Between the last two drives of a kitchen robot arm, this link turns about y and carries a drive whose axis runs along z at x = 76 mm. The first drive's output face is at y = 18, with a 15 mm pilot, six M4 threads on 23 mm and a 3 mm dowel on 31 mm, midway between two screws. Its 68 mm body lies behind, and a fixed band begins at y = -6.5. The second drive seats at z = -19: 56 mm body above, 68 mm nose below, six M3 screws on 62 mm; its 75 mm band begins at z = -38. Its 55 mm board, at z = 16, must come out upwards past a 58.2 mm cap that hooks behind a 56 mm hole, 8.5 mm deep. A 2.2 mm oval lid, 59.6 mm wide with centres 32 mm apart, covers the output screws. Wires pass between the drives. Torque reaches 32 N m; 1,000 a year, in steam.

An oval arm that runs into a crossing barrel, with a wire passage between them, makes a hollow that a cutter cannot reach. At 1,000 a year the link is gravity die cast in A356 round a sand core, with a 3.2 mm wall round the barrel, then machined and painted.

A 5 mm floor lies on the first output. Six M4 screws hold by friction: 6 × 4 kN × 0.15 × 11.5 mm = 41 N m, above the 32 N m asked. Round the drive's body a 69 mm bore leaves 0.5 mm to run, and the collar stops 0.5 mm short of the band.

The barrel is 75 mm across, like its band. Its seat has a 56 mm pilot bore and threads 10 mm deep, above a 68.4 mm counterbore that clears the drive's nose. The top opening is 56 mm, enough for the board, with a 58.4 mm step for the cap. The rim that the cap hooks behind has its underside at z = 29.3, so the wire passage ends at z = 29. A passage up to z = 31 would leave the hole over it only 6.8 mm deep, not 8.5 mm, and one of the cap's four hooks would grip nothing.

The lid lies flush in an oval recess, with bosses beside the opening for its two screws.

The part in build123d (millimetres):

```python
"""Wrist."""

import math
from dataclasses import dataclass
from build123d import *

SHOULDER_Z = 267
UPPER_X, UPPER_Z = 53.5, 284.5
FORE_X, FORE_Z = 77.5, 342.5
WRIST_X, WRIST_Z = 76, 97
WALL = 3.2
DRAFT = 1.5
GAP = 0.5
CORE_EDGE = 1.6  # radius of a casting's inside corners
FLOOR = 5  # of a link, on the output flange
CLEAR = {2.5: 2.9, 3: 3.4, 4: 4.5, 5: 5.5, 6: 6.6}
OUTPUT = {1: 146, 2: 79, 3: 74, 4: -162, 5: 18, 6: -70}  # where each output face lies on its axis
BAND = {1: (110, 155), 2: (23, 61.5), 3: (18, 56.5), 4: (-130, -171), 5: (-17, -6.5), 6: (-38, -69)}
SEAT_T = 10
KNEE_Z = 254
BEND_Z = -77
WRIST_D, BARREL_END, BARREL_EDGE = 75, -86, 15
WRIST_FACE, WRIST_TOP, WRIST_EDGE = 37.2, 37.8, 6
HATCH_D, HATCH_SPAN, HATCH_T, HATCH_SCREWS = 60, 32, 2.2, ((22, 21), (22, -21))
CLIP_D = 58.4
CLIP_HOLE = 56
CLIP_LEDGE = 2.7
CLIP_WALL = 8.5
PLATE_T = 5.5
BALL_W = 5
WASHER_T = 0.5
BRAKE_PLATE = 2
POST_PCD = 45
SEAT_PLAY = 0.4


@dataclass(frozen=True)
class Hub:
    """An output flange and its crossed roller bearing."""
    bore: float
    outside: float
    head: float
    seal: float
    pilot: float
    pcd: float
    screws: int
    screw: int
    dowel_pcd: float

    @property
    def thread(self):
        return self.bore - 1


@dataclass(frozen=True)
class Brake:
    """A power-off brake. A wide one is screwed down through its outer pole and carries the board's standoffs; a narrow one has lugs and lies between them."""
    d: int
    h: int
    lining: float
    torque: float
    watts: float

    @property
    def wide(self):
        return self.d > POST_PCD

    @property
    def screw_seat(self):
        return self.h if self.wide else BRAKE_PLATE

    @property
    def post(self):
        return 10 if self.wide else 15


@dataclass(frozen=True)
class Size:
    """One size of joint module, named for its strain wave gear."""
    name: int
    hub: Hub
    d: float
    pcd: float  # of the long screws
    holes: int
    seat: float  # depth of the face that sits in the link
    gear_end: float  # depth of the circular spline's back
    spline_d: float
    spline_w: float
    spline_pcd: float
    spline_screws: int
    pitch_d: float
    boss: float
    cup_pcd: float
    cup_screws: int
    cup_screw: int
    case_d: float
    stack: float
    winding: float
    stator_bore: float
    rotor_bore: float
    motor: float  # its rated torque
    brake: Brake
    rated: float
    peak: float

    @property
    def stack_top(self):
        return self.gear_end + PLATE_T + 1 + (self.winding - self.stack) / 2

    @property
    def winding_end(self):
        return self.gear_end + PLATE_T + 1 + self.winding

    @property
    def rear(self):
        return self.winding_end + 5.5

    @property
    def rear_ball(self):
        return self.rear - 1 - WASHER_T - BALL_W

    @property
    def board(self):
        return self.rear + self.brake.h * self.brake.wide + self.brake.post

    @property
    def lead_r(self):
        return self.brake.d / 2 + 1.4

    @property
    def heat_pcd(self):
        return self.spline_d - 4.6

    @property
    def ties(self):
        return spaced(self.holes)[::3]

    @property
    def mounts(self):
        return [a for a in spaced(self.holes) if a not in self.ties]


HUB_40 = Hub(bore=40, outside=65, head=50, seal=58, pilot=22, pcd=32, screws=10, screw=5, dowel_pcd=42)  # its screws hold 140 N m by friction
HUB_35 = Hub(bore=35, outside=60, head=45, seal=52, pilot=18, pcd=27, screws=8, screw=5, dowel_pcd=37)  # 95 N m
HUB_30 = Hub(bore=30, outside=55, head=38, seal=48, pilot=15, pcd=23, screws=6, screw=4, dowel_pcd=31)  # 41 N m
BRAKE_54, BRAKE_50, BRAKE_38 = Brake(54, 14, lining=38, torque=1, watts=7), Brake(50, 14, lining=35, torque=0.6, watts=6), Brake(38, 10, lining=31, torque=0.3, watts=4)
S20 = Size(20, HUB_40, d=87, pcd=80.5, holes=12, seat=56, gear_end=48, spline_d=70, spline_w=7.5, spline_pcd=62, spline_screws=16, pitch_d=50.8, boss=32,
           cup_pcd=24, cup_screws=8, cup_screw=5, case_d=74, stack=10, winding=20, stator_bore=51, rotor_bore=40, motor=0.75, brake=BRAKE_54, rated=52, peak=107)
S17 = Size(17, HUB_35, d=77, pcd=70.5, holes=12, seat=56, gear_end=47, spline_d=60, spline_w=6.5, spline_pcd=54, spline_screws=16, pitch_d=43.2, boss=27,
           cup_pcd=19, cup_screws=6, cup_screw=5, case_d=64, stack=13, winding=22, stator_bore=43, rotor_bore=33, motor=0.65, brake=BRAKE_50, rated=45, peak=70)
S14 = Size(14, HUB_30, d=68, pcd=62, holes=9, seat=51, gear_end=43, spline_d=50, spline_w=6, spline_pcd=44, spline_screws=8, pitch_d=35.6, boss=24,
           cup_pcd=18, cup_screws=6, cup_screw=4, case_d=56, stack=8, winding=16, stator_bore=35, rotor_bore=26, motor=0.25, brake=BRAKE_38, rated=10, peak=36)
SIZE = {1: S20, 2: S20, 3: S17, 4: S14, 5: S14, 6: S14}
DRUM = {5: (BARREL_END - OUTPUT[5], BARREL_EDGE), 6: (OUTPUT[6] - WRIST_TOP, WRIST_EDGE)}  # a wrist barrel's end in its module's frame, and its edge radius
LEAN = math.degrees(math.atan2(UPPER_X, UPPER_Z - KNEE_Z))  # of the upper arm's head
DOWN = (Align.CENTER, Align.CENTER, Align.MAX)


def across(y=0, x=0, z=0):
    """A frame whose z is the link's y."""
    return Pos(x, y, z) * Rot(-90, 0, 0)


def spaced(count, half_step=False):
    return [360 * (k + half_step / 2) / count for k in range(count)]


def circle(pcd, angles, z=0, at=Location()):
    return [at * Rot(0, 0, a) * Pos(pcd / 2, 0, z) for a in angles]


FLIP = Rot(180, 0, 0)
HEAD = Pos(UPPER_X, 0, UPPER_Z) * Rot(0, LEAN, 0)
PLATE_AT = {2: across() * Rot(0, 0, -90), 3: across() * Rot(0, 0, math.degrees(math.atan2(-BEND_Z, FORE_X)))}
MODULE = {  # each module in the link that houses it
    1: Pos(0, 0, OUTPUT[1]), 2: across(OUTPUT[2]) * Rot(0, 0, 90), 3: HEAD * across(OUTPUT[3]) * Rot(0, 0, 90),
    4: Pos(FORE_X, 0, OUTPUT[4]) * FLIP * Rot(0, 0, -90), 5: across(OUTPUT[5]) * Rot(0, 0, -70), 6: Pos(WRIST_X, 0, OUTPUT[6]) * FLIP * Rot(0, 0, -120)}
FLANGE = {  # each output flange in the link that it carries
    1: Pos(0, 0, OUTPUT[1] - SHOULDER_Z), 2: PLATE_AT[2] * Pos(0, 0, OUTPUT[2]), 3: PLATE_AT[3] * Pos(0, 0, OUTPUT[3]),
    4: Pos(0, 0, FORE_Z + OUTPUT[4]) * FLIP, 5: across(OUTPUT[5]) * Rot(0, 0, 30), 6: Pos(0, 0, WRIST_Z + OUTPUT[6]) * FLIP}


def band_span(joint):
    """A band's two ends in its module's frame."""
    return [(v - OUTPUT[joint]) * math.copysign(1, OUTPUT[joint]) for v in BAND[joint]]


def section(points, plane=Plane.XZ):
    """A closed outline; a third number rounds that corner."""
    with BuildSketch(plane) as sketch:
        with BuildLine():
            Polyline(*[p[:2] for p in points], close=True)
        make_face()
        for p in points:
            if len(p) > 2:
                fillet(sketch.vertices().sort_by_distance((p[0], p[1], 0))[0], p[2])
    return sketch.sketch


def oval(big, small, span, plane):
    """Two circles, span apart on x, and their tangents."""
    sine = (big - small) / 2 / span
    cosine = math.sqrt(1 - sine**2)
    x0, y0, x1, y1 = big / 2 * sine, big / 2 * cosine, span + small / 2 * sine, small / 2 * cosine
    with BuildSketch(plane) as sketch:
        with BuildLine():
            ThreePointArc((x0, y0), (-big / 2, 0), (x0, -y0))
            Line((x0, -y0), (x1, -y1))
            ThreePointArc((x1, -y1), (span + small / 2, 0), (x1, y1))
            Line((x1, y1), (x0, y0))
        make_face()
    return sketch.sketch


def bore(places, d, depth):
    """Holes that go down each place's z."""
    with Locations(*places):
        Cylinder(d / 2, depth, align=DOWN, mode=Mode.SUBTRACT)


def flange_holes(hub, at):
    """Pilot, screw and dowel holes of a floor that lies on an output flange."""
    bore([at * Pos(0, 0, FLOOR)], hub.pilot, FLOOR)
    bore(circle(hub.pcd, spaced(hub.screws), FLOOR, at), CLEAR[hub.screw], FLOOR)
    bore(circle(hub.dowel_pcd, [180 / hub.screws], FLOOR, at), 3, FLOOR)


def module_seat(joint, mouth):
    """Counterbore, pilot bore and threads that take a module; mouth is the link's end face in the module's frame."""
    size, at = SIZE[joint], MODULE[joint]
    if mouth > -size.seat:
        bore([at * Pos(0, 0, mouth)], size.d + SEAT_PLAY, size.seat + mouth)
    bore([at * Pos(0, 0, -size.seat)], size.case_d, SEAT_T + 0.5)
    bore(circle(size.pcd, size.mounts, -size.seat, at), 3, SEAT_T)


def drum(joint, wall=0):
    """A wrist barrel with its rounded end, or with wall the room in it."""
    (end, edge), r = DRUM[joint], WRIST_D / 2 - wall
    mouth, end = (-S14.seat - SEAT_T, end + CLIP_WALL) if wall else (band_span(joint)[0], end)
    return Solid.revolve(section([(0, mouth), (r, mouth, CORE_EDGE) if wall else (r, mouth), (r, end, 5 if wall else edge), (0, end)]).face(), 360, Axis.Z).moved(MODULE[joint])


def drum_end(joint):
    return MODULE[joint] * Pos(0, 0, DRUM[joint][0]) * FLIP


def clip_opening(joint):
    bore([drum_end(joint)], CLIP_D, CLIP_LEDGE)
    bore([drum_end(joint)], CLIP_HOLE, CLIP_WALL + 1)


def wrist_skin():
    outline = oval(WRIST_D - 0.2, WRIST_D - 0.2, WRIST_X + 10, Plane(across()))
    with BuildPart(mode=Mode.PRIVATE) as skin:
        extrude(outline, WRIST_FACE, taper=DRAFT)
        fillet(skin.faces().sort_by(Axis.Y)[-1].edges(), WRIST_EDGE)
        extrude(outline, BAND[5][1] + GAP, taper=DRAFT)
        split(bisect_by=Plane.YZ.offset(WRIST_X - 2), keep=Keep.BOTTOM)
        add(drum(6))
    return skin.part


def wrist_room():
    floor = OUTPUT[5] + FLOOR
    with BuildPart(mode=Mode.PRIVATE) as room:
        extrude(oval(HATCH_D - 6, HATCH_D - 6, HATCH_SPAN, Plane(across(floor))), WRIST_FACE - floor)
        with BuildSketch(Plane(across(floor))):  # bosses for the lid's screws
            with Locations(*[(x, 1.2 * y) for x, y in HATCH_SCREWS]):
                SlotOverall(17, 8, rotation=90)
        extrude(amount=WRIST_FACE - floor, mode=Mode.SUBTRACT)
        extrude(section([(39, 4, 4), (62, 4, 4), (62, -29, 4), (39, -29, 4)], Plane(across(1))), 30)  # the cable's way from J5 to J6, below the rim that the cap hooks behind
        add(drum(6, WALL))
    return room.part


with BuildPart() as wrist:
    add(wrist_skin())
    add(wrist_room(), mode=Mode.SUBTRACT)
    module_seat(6, band_span(6)[0])
    clip_opening(6)
    bore([FLANGE[5]], S14.d + 2 * GAP, OUTPUT[5] - BAND[5][1])
    flange_holes(HUB_30, FLANGE[5])
    extrude(oval(HATCH_D, HATCH_D, HATCH_SPAN, Plane(across(WRIST_FACE - HATCH_T))), HATCH_T + 1, mode=Mode.SUBTRACT)
    bore([across(WRIST_FACE - HATCH_T) * Pos(x, y) for x, y in HATCH_SCREWS], 3, 7)

result = wrist.part
```
